One corner of a thin sheet guard needs a support from the floor plate. The guard's underside is 62 mm above the floor.

Below, an M4 stud stands 9 mm out of the floor plate. Above, an M4 screw comes down through the guard and enters 6.2 mm. Both are on the post's axis. An earth cable, 2.4 mm thick, runs past 14 mm from that axis, close to the floor.

The load is small: a few newtons of sheet, and now and then a hand leaning on it. The post goes in when the floor is already crowded, so it must be possible to tighten it without a spanner round its foot. It stands indoors, where a little rinse water may drip. We need 40 a year.

Strength hardly matters here; getting it tight does. I take 12 mm round 6061 bar, which clears the earth cable by almost 7 mm and gives the guard a seat wider than the screw's head.

Each end is faced to bring the length to 62 mm, chamfered 0.5 and tapped M4, 11 mm deep. That swallows the 9 mm stud, so the post's end face seats on the floor plate and not on the stud's tip.

A 4.5 mm cross-hole, 25 mm below the top, takes a bar for tightening. It is above the clutter on the floor and lies between the two threads, and it leaves 3.75 mm of metal on each side. With this the post can stay plain round bar, without milled flats.

CAD program (FreeCAD, mm):

```python
"""Guard post."""

import FreeCAD as App
import Part
from FreeCAD import Vector

UP = Vector(0, 0, 1)
DOWN = Vector(0, 0, -1)
LEFT = Vector(-1, 0, 0)
PITCH = {2.5: 0.45, 3: 0.5, 4: 0.7, 5: 0.8, 8: 1, 12: 1.5, 16: 1.5}  # from M8 on they are fine threads
POST_D, POST_BAR_HOLE = 12, 4.5  # a post is screwed onto its stud with a bar through this hole
GUARD_Z = 62


def holes(shape, points, way, d, depth):
    """Round holes from these points along a direction."""
    return shape.cut([Part.makeCylinder(d / 2, depth, p, way) for p in points])


def tapped(shape, points, way, d, depth):
    """Blind tapped holes: the thread, and the core hole three pitches deeper."""
    shape = holes(shape, points, way, d, depth)
    return holes(shape, points, way, d - PITCH[d], depth + 3 * PITCH[d])


high = GUARD_Z

post = Part.makeCylinder(POST_D / 2, high)
post = post.makeChamfer(0.5, [e for e in post.Edges if isinstance(e.Curve, Part.Circle)])
post = tapped(post, [Vector(0, 0, 0)], UP, 4, 11)
post = tapped(post, [Vector(0, 0, high)], DOWN, 4, 11)
post = holes(post, [Vector(POST_D, 0, high - 25)], LEFT, POST_BAR_HOLE, 2 * POST_D)

result = post
Part.show(result)
```
